This coloured cover goes on the left front of a care robot's shell and carries the sensor rims and a speaker grille. A mirrored one sits beside it; we need 50 of this hand a year.

Datum: robot centre on the floor, front at -y. The shell behind is doubly curved, and the cover is bonded to it. It runs from the middle (x 0) round the corner to the side cover at y -275, and upward from the shell's hem at z 126. Stay below z 285.

- Sensor rims: 25 mm holes at x 118 and 248, z 146.
- Speaker grille: 54 mm across, at x 107, z 196.
- Shell screw under a 15 mm cap, at x 172, z 222; keep it in reach.
- Camera plate: x up to 54, z 151 to 242, with corners rounded to 9 mm radius below and 46 mm above.

It is wiped with disinfectant and bumped by trolleys.

The cover has to follow a doubly curved shell, exists in two hands and is made 50 times a year. Sintered PA12 needs no tool for either hand, and filling and painting give it colour and a surface that wipes clean.

It is a skin about 1.5 mm thick, since the shell behind carries it. Its back keeps 0.2 mm off the shell for the bond. The upper edge is a free curve: it rises from z 219 beside the camera plate to z 250 at x 135, then falls toward the corner.

Openings follow their parts: 25 mm for the sensor rims, 54.3 mm for the grille, and 15.3 mm for the cap, so the screw is reached without lifting the trim. The edge keeps 0.5 mm from the camera plate, 0.2 mm from the middle and 0.7 mm from the side seam. Above z 210 it runs straight while the plate's corner curves away, so the gap there grows to about 7 mm at z 219.

The model, in CadQuery:

```python
"""Left front trim."""

import cadquery as cq

PRINT_PLAY = 0.3
PLAN = ((0, -1), (0.42, -0.98), (0.72, -0.93), (0.92, -0.82), (1, -0.64), (1, -0.33), (1, 0), (1, 0.33), (1, 0.64), (0.92, 0.82), (0.72, 0.93), (0.42, 0.98), (0, 1))  # half a ring, from front to rear
NOSE = ((0, -1), (0.45, -0.995), (0.8, -0.975), (0.97, -0.88), (1, -0.66))  # a squarer front, for the hull's middle rings
HULL = (  # front y, rear y; half width at front, middle and rear; height at front, middle and rear; share of the squarer front
    (-387, 387, 299, 269, 299, 120, 120, 120, 0),
    (-384, 386, 289, 263, 295, 178, 178, 182, 0),
    (-379, 380, 256, 244, 285, 232, 232, 244, 0.35),
    (-365, 362, 198, 212, 250, 288, 292, 312, 0.9),
    (-318, 342, 165, 186, 212, 345, 358, 392, 0.7),
    (-268, 362, 152, 170, 188, 392, 412, 462, 0.3),
    (-240, 368, 132, 146, 170, 408, 446, 510, 0),
    (-215, 342, 94, 108, 130, 415, 469, 531, 0),
    (-170, 285, 50, 58, 64, 426, 474, 522, 0))
SHOULDERS = {  # how far the hull swells toward its rear corners: by ring, from the middle back
    9: (0, 0, 1, 1, 0), 10: (0, 1, 4, 4, 0), 11: (0, 2, 8, 8, 1), 12: (0, 2, 10, 10, 1), 13: (0, 2, 8, 9, 1), 14: (0, 1, 5, 6, 1), 15: (0, 0, 3, 5, 1), 16: (0, 0, 3, 6, 2), 17: (0, 1, 4, 9, 3),
    18: (0, 2, 8, 13, 4), 19: (1, 6, 15, 17, 4), 20: (2, 10, 19, 18, 4), 21: (2, 9, 16, 14, 3), 22: (1, 4, 7, 6, 1)}
DECK_Z, DECK_RISE = 462, 0.21  # the flat of the deck at y = 0, and its slope
GAP = 0.7
TRIM_T = 1.6
GLUE_LINE = 0.15
FRONT_LINE = 0.2
HEM = 126.2
FRONT_SEAM = -275
FRONT_TRIM = ((56, 219), (92, 242), (135, 250), (183, 243), (231, 216), (262, 189), (285, 164), (300, 146))  # this cover's upper edge, x and z
CAMERA_PLATE = (54, 151, 242)
SPEAKER_AT = (107, 196)
GRILLE_D = 54
SONAR_Z = 146
SONAR_FRONT = (118, 248)
SONAR_HOLE = 25
CAP_D = 15
FRONT_STAY = (172, 222)  # where its screw is, x and z


def through(rows, count):
    """Rows at even steps on a smooth curve through the given ones."""
    rates = [[v - u for u, v in zip(a, b)] for a, b in zip(rows, rows[1:])]
    slopes = [rates[0], *([(p + q) / 2 for p, q in zip(a, b)] for a, b in zip(rates, rates[1:])), rates[-1]]
    steps = [(k := min(int(s), len(rates) - 1), s - k) for s in (i * len(rates) / (count - 1) for i in range(count))]
    return [blend(rows[k], rows[k + 1], slopes[k], slopes[k + 1], t) for k, t in steps]


def blend(first, second, rate_a, rate_b, t):
    return [(1 + 2 * t) * (1 - t) ** 2 * a + t * (1 - t) ** 2 * p + t * t * (3 - 2 * t) * b + t * t * (t - 1) * q for a, b, p, q in zip(first, second, rate_a, rate_b)]


WIDE = 450  # beyond the base on every side


def hull_points():
    """Rings of points on the plain hull, each with its normal."""
    bow = lambda v, b: v[1] + (v[2] - v[0]) * b / 2 + ((v[0] + v[2]) / 2 - v[1]) * b * b
    half = lambda share: [(a + share * (c - a), b + share * (d - b)) for (a, b), (c, d) in zip(PLAN, NOSE + PLAN[len(NOSE):])]
    grid = [[cq.Vector(a * bow(r[2:5], b), (r[0] + r[1] + (r[1] - r[0]) * b) / 2, bow(r[5:8], b)) for a, b in half(max(r[8], 0))] for r in through(HULL, 3 * len(HULL) - 2)]
    grid[-1] = [cq.Vector(p.x, p.y, DECK_Z + DECK_RISE * p.y) for p in grid[-1]]
    swell = lambda i: (0,) * 7 + SHOULDERS.get(i, (0,) * 5) + (0,)
    grid = [[p + n * by for (p, n), by in zip(ring, swell(i))] for i, ring in enumerate(with_normals(grid))]
    return with_normals(grid)


def with_normals(grid):
    """Closes half rings by their mirror image, and gives each point its normal."""
    def normal(i, k):
        if i == len(grid) - 1:
            return cq.Vector(0, -DECK_RISE, 1).normalized()
        ring = grid[i]
        along = (ring[(k + 1) % len(ring)] - ring[k]).normalized() + (ring[k] - ring[k - 1]).normalized()
        return along.cross(grid[i + 1][k] - grid[i - 1][k] if i else cq.Vector(0, 0, 1)).normalized()

    grid = [ring + [cq.Vector(-p.x, p.y, p.z) for p in ring[-2:0:-1]] for ring in grid]
    return [[(p, normal(i, k)) for k, p in enumerate(ring)] for i, ring in enumerate(grid)]


def loop(points):
    """A closed, symmetric curve that starts and ends at the front's middle."""
    pace = cq.Vector(1.12 * points[1].x, 0, 0)
    edge = cq.Edge.makeSpline([*points, points[0]], tangents=[pace, pace], parameters=list(range(len(points) + 1)), scale=False)
    return cq.Wire.assembleEdges([edge])


rings = hull_points()


def hull(sink):
    return cq.Solid.makeLoft([loop([p - n * sink for p, n in ring]) for ring in rings])


plain_hull = hull(0)


def on_front(x, z):
    """Where a ray from the front meets the hull: a plane with z along the normal and x level."""
    start, way = cq.Vector(x, -500, z), cq.Vector(0, 1, 0)
    inside = cq.Edge.makeLine(start, start + way * 500).intersect(plain_hull)
    point = min((v.Center() for v in inside.Vertices()), key=lambda p: (p - start).Length)
    normal = plain_hull.facesIntersectedByLine(start, way)[0].normalAt(point)
    if normal.dot(way) > 0:
        normal = normal * -1
    return cq.Plane(point, cq.Vector(0, 0, 1).cross(normal), normal)


def across(place, d):
    """What a hole square to the hull takes away, through panel and trim."""
    return cq.Workplane(place).workplane(offset=-5.5).circle(d / 2).extrude(9)


def camera_plate(grow=0):
    half, low, high = CAMERA_PLATE
    return (
        cq.Workplane("XZ", origin=(0, FRONT_SEAM - GAP, 0))
        .center(0, (low + high) / 2)
        .rect(2 * (half + grow), high - low + 2 * grow)
        .extrude(WIDE + FRONT_SEAM - GAP)
        .edges("|Y and <Z").fillet(9)
        .edges("|Y and >Z").fillet(46)
    )


face = (
    cq.Workplane("XZ", origin=(0, FRONT_SEAM - GAP, 0))
    .moveTo(0.2, HEM)
    .lineTo(FRONT_TRIM[-1][0], HEM)
    .lineTo(*FRONT_TRIM[-1])
    .spline(FRONT_TRIM[-2::-1], includeCurrent=True)
    .lineTo(CAMERA_PLATE[0] - 12, CAMERA_PLATE[1] + 30)
    .lineTo(0.2, CAMERA_PLATE[1] + 30)
    .close()
    .extrude(WIDE + FRONT_SEAM - GAP)
    .cut(camera_plate(0.5))
)

trim = (
    cq.Workplane(obj=hull(-GLUE_LINE - TRIM_T))
    .intersect(face)
    .cut(cq.Workplane(obj=hull(-FRONT_LINE)))
)
for x in SONAR_FRONT:
    trim = trim.cut(across(on_front(x, SONAR_Z), SONAR_HOLE))
trim = trim.cut(across(on_front(*SPEAKER_AT), GRILLE_D + PRINT_PLAY))
trim = trim.cut(across(on_front(*FRONT_STAY), CAP_D + PRINT_PLAY))

result = trim
```
